To fit patients of different build, an exoskeleton's shoulder drive slides fore and aft on this rail.

Datum: the rear face of the bar that the rail stands on, x rearward, away from the bar. The bar is 12 mm thick and offers a pad 56 wide and 40 high.

The drive's carrier is 60 mm long and wraps round the rail. Its middle travels from x = 75 to 130. An 8 mm pin on its centreline must meet a stop at both ends of that travel. An M6 screw with a hand knob moves the carrier; its axis runs 10 mm to one side of the rail's middle and 28 mm above the pad's lower edge. The rail must hold the screw endways, with two locked nuts, 10.4 mm together, between its bearing and the carrier.

Arm and payload bend the rail with 60 N m at the bar, and the drive behind the bar can twist it with 120 N m. The joint mustn't creep. Ten a year.

Rail, foot and screw bearing come from one block of 7075, milled, so nothing between them can work loose.

The rail is 40 wide and 20 thick. A 9.2 mm slot along its middle takes the carrier's pin, and its ends, 63 mm apart, are the stops. The two legs beside the slot see 60 N m / 2,050 mm³ = 29 MPa from bending. The twist of 120 N m gives each leg 60 N m, and 60 N m / 1,060 mm³ = 57 MPa in shear. Together that is √(29² + 3 x 57²) = 103 MPa, about a fifth of the yield strength of 7075-T6.

The foot fills the 56 x 40 pad and is 20 mm thick. Twist and bending are kept apart there. Two 8 mm dowels, 40 mm apart, take 120 N m as 3 kN each, 60 MPa in shear, without relying on friction; four M6 screws take the bending. The dowel holes are reamed with bar and foot screwed together, through the bar and 13 mm into the foot.

At the free end a 10 mm lug, starting at x = 173, has a 6.2 mm hole for the screw. With the carrier at that end of its travel, 2.5 mm remains between it and the nuts.

The part in FreeCAD (millimetres):

```python
"""Depth rail. x = 0 lies 15 mm behind the bar's rear face, so the foot starts at x = -15; z = 0 is the pad's lower edge."""

import math

import FreeCAD as App
import Part
from FreeCAD import Vector

PITCH = {2.5: 0.45, 3: 0.5, 4: 0.7, 5: 0.8, 6: 1, 8: 1.25, 10: 1.5, 12: 1.75, 16: 2}
GRIP = 0.02  # comes off the reamed hole of a pressed dowel
BLOCK_T = 15
SLIDE_SCREW = 6
SLIDE_PIN = 8
RAIL_W, RAIL_T, RAIL_LUG, DEPTH_TRAVEL, DEPTH_SCREW_AT = 40, 20, (158, 168), (-16, 39), (10, 28)  # DEPTH_TRAVEL is the carrier's, either way from POST_MIDDLE
RAIL_FOOT, RAIL_FOOT_HOLES = (20, 56, 40), (20, 13)  # thick, wide and high; two dowels carry the twist, and four screws the bending
POST_X = (46, 106)


def holes(places, d, depth, into):
    return [Part.makeCylinder(d / 2, depth, place, into) for place in places]


def tapped(places, d, engaged, into):
    """Blind threads, with room for the tap beyond the screw's tip."""
    return holes(places, d, engaged + 3.5 * PITCH[d], into)


def block(x, y, z):
    """A box between two values on each axis."""
    return Part.makeBox(x[1] - x[0], y[1] - y[0], z[1] - z[0], Vector(x[0], y[0], z[0]))


def both(half):
    return -half, half


POST_MIDDLE = sum(POST_X) / 2
DEPTH_SCREW = Vector(RAIL_LUG[1], *DEPTH_SCREW_AT)
RAIL_SCREWS, RAIL_PINS = [[Vector(-BLOCK_T, y, RAIL_FOOT[2] / 2 + z) for y in both(RAIL_FOOT_HOLES[0]) for z in row] for row in (both(RAIL_FOOT_HOLES[1]), [0])]


def stop_slot(start, end):
    """For a slide's dowel; its ends are the stops."""
    r = (SLIDE_PIN + 1.2) / 2
    left, right = start - SLIDE_PIN / 2, end + SLIDE_PIN / 2
    a, b = Vector(left + r, r, 0), Vector(right - r, r, 0)
    c, d = Vector(right - r, -r, 0), Vector(left + r, -r, 0)
    wire = Part.Wire([
        Part.makeLine(a, b),
        Part.Arc(b, Vector(right, 0, 0), c).toShape(),
        Part.makeLine(c, d),
        Part.Arc(d, Vector(left, 0, 0), a).toShape(),
    ])
    return Part.Face(wire).extrude(Vector(0, 0, RAIL_T))


(y, z), (thick, wide, high) = DEPTH_SCREW_AT, RAIL_FOOT
front = thick - BLOCK_T
radius = 6.5
w = RAIL_W / 2
middle = radius * (1 - math.sqrt(0.5))  # from the sharp corner to the arc's middle, along each axis

foot_side = Part.makePolygon([
    Vector(front, w + radius, 0),
    Vector(front, wide / 2, 0),
    Vector(-BLOCK_T, wide / 2, 0),
    Vector(-BLOCK_T, -wide / 2, 0),
    Vector(front, -wide / 2, 0),
    Vector(front, -w - radius, 0),
])
lower_arc = Part.Arc(
    Vector(front, -w - radius, 0),
    Vector(front + middle, -w - middle, 0),
    Vector(front + radius, -w, 0),
).toShape()
bar_side = Part.makePolygon([
    Vector(front + radius, -w, 0),
    Vector(RAIL_LUG[1], -w, 0),
    Vector(RAIL_LUG[1], w, 0),
    Vector(front + radius, w, 0),
])
upper_arc = Part.Arc(
    Vector(front + radius, w, 0),
    Vector(front + middle, w + middle, 0),
    Vector(front, w + radius, 0),
).toShape()
profile = Part.Wire(foot_side.Edges + [lower_arc] + bar_side.Edges + [upper_arc])

# its foot stands on the width bar, and the lug at its end bears the depth screw
rail = Part.Face(profile).extrude(Vector(0, 0, RAIL_T))
rail = rail.cut(stop_slot(POST_MIDDLE + DEPTH_TRAVEL[0], POST_MIDDLE + DEPTH_TRAVEL[1]))
heel = block((-BLOCK_T, front), both(wide / 2), (0, high))
lug = block(RAIL_LUG, (y - 9, RAIL_W / 2), (RAIL_T, z + 8))
rail = rail.fuse(heel).fuse(lug).removeSplitter()
rail = rail.cut(
    holes([DEPTH_SCREW], SLIDE_SCREW + 0.2, RAIL_LUG[1] - RAIL_LUG[0], Vector(-1, 0, 0))
    + tapped(RAIL_SCREWS, 6, 13, Vector(1, 0, 0))
    + holes(RAIL_PINS, SLIDE_PIN - GRIP, 13, Vector(1, 0, 0))
)

result = rail
Part.show(result)
```
